When a right-hand training glove straightens the fingers, its back is drawn forward with up to 30 N. This part is meant to help hold it, and runs from a pull tab on the back of the hand, through the fork of the thumb, to the inside of the cuff on the palm. The datum is the middle of the tab's front edge, on its underside; the tab is 25 mm wide and 1.5 mm thick. The fold of skin in the fork is about 8 mm thick and ends 11 mm ahead of the datum. The cuff's edge lies 62 mm behind it, 22.8 mm lower and 9 mm toward the little finger. It rests on bare skin. One goes into each of 50,000 kits a year.

The path doubles back on itself and then steps sideways, so a flat piece of cloth, cut on a die and shaped for sewing, follows it best. The cloth is 1.5 mm thick.

The strap can't help against the 30 N, and no other shape on the brief's path could. It turns round the front of the fork and both its ends run back toward the wrist, so a forward pull on the glove's back slackens it; it only keeps the glove from sliding toward the wrist. The cuff must therefore hold the whole 30 N by itself, behind the heel of the hand, and must be tried on a hand at that pull before the strap is made. The lead engineer must choose: leave the 30 N to the cuff and keep this strap only against sliding toward the wrist, or change the brief to a strap round the wrist side of the thumb's base, which a forward pull would tighten.

At the fork the strap is 20 mm wide, to spread the pull on thin skin, and turns with 9 mm of room inside. It then shifts toward the little finger to meet the cuff; it is 16 mm wide along the palm, but only 13.3 mm across the neck at the side step. Even if it took the whole 30 N, the neck would carry 30 / (13.3 × 1.5) = 1.5 N/mm².

Both ends are sewn. The front end laps over the tab with a slanting edge. The rear end goes about 13 mm inside the cuff, which covers the seam's end. On the little finger's side a square corner would stick 3.3 mm out into the opening between the cuff's two flaps. That corner is therefore cut off, 9 mm along the side and 5 mm along the end, which keeps the strap 0.8 mm inside the flap's edge and leaves its end 11 mm wide. The side step makes the strap handed, so this one fits the right glove only.

The part in build123d (millimetres):

```python
"""Right web strap, mirrored from the left one. The origin is level with the tab's underside, 6.9 ahead of the middle of the tab's front edge and 4.1 toward the little finger.
In the finished part x runs toward the little finger, y forward through the fork, and z up out of the back of the hand."""

from build123d import *

CLOTH_T, WRAP_T = 1.5, 2
HOOK_TAPE_T = 0.8
WRAP_H = 24
TAB = Pos(0, 0, HOOK_TAPE_T)  # the thumb tab lies on its hook tape
WEB_AT, WEB_R, WEB_EDGES = TAB * Pos(55.5, 51.5, 0) * Rot(0, 0, -27), 6, (-7, 13)
WEB_W, WEB_SIDE, WEB_DIVE, WEB_LEVEL, WEB_END = 16, -13, -27, -36, -82  # the strap's run through the fork of the thumb and along the palm
WEB_CORNER = (5, 9)  # cut off the rear end, across and along, to stay out of the opening between the cuff's flaps


def web_strap():
    """Runs from the tab down through the fork of the thumb and along the palm, to its seam inside the cuff. It keeps the glove from sliding toward the wrist; the 30 N with which an opening stroke draws the glove's back forward slacken it, and fall on the cuff."""
    (left, right), top, palm = WEB_EDGES, 1.5 * CLOTH_T, WRAP_T + CLOTH_T / 2 - WRAP_H - WEB_AT.position.Z
    under = top + CLOTH_T - 2 * WEB_R
    with BuildPart() as strap:
        with BuildSketch(Plane.YZ):
            with BuildLine():
                ThreePointArc((0, top), (WEB_R - CLOTH_T / 2, (top + under) / 2), (0, under))
                FilletPolyline((0, under), (WEB_DIVE, under), (WEB_LEVEL, palm), (WEB_END, palm), radius=3 * CLOTH_T)
            trace(line_width=CLOTH_T)
        extrude(amount=2 * WEB_W, both=True)
        with BuildSketch():
            Polygon((left, WEB_R), (left, WEB_DIVE / 2), (WEB_SIDE, WEB_DIVE + 3), (WEB_SIDE, WEB_END + WEB_CORNER[1]), (WEB_SIDE + WEB_CORNER[0], WEB_END), (WEB_SIDE + WEB_W, WEB_END), (WEB_SIDE + WEB_W, WEB_DIVE + 3), (right, 0), (right, WEB_R), align=None)
        extrude(amount=2 * WRAP_H, both=True, mode=Mode.INTERSECT)
        with BuildSketch(Plane.XY.offset(CLOTH_T)):
            Polygon((left, 0), (left + 4, -16), (right + 6, -10), (right, 0), align=None)
        extrude(amount=CLOTH_T)
    return strap.part


shape = web_strap()

with BuildPart() as other:
    add(mirror(shape, Plane.YZ, mode=Mode.PRIVATE))

result = other.part
```
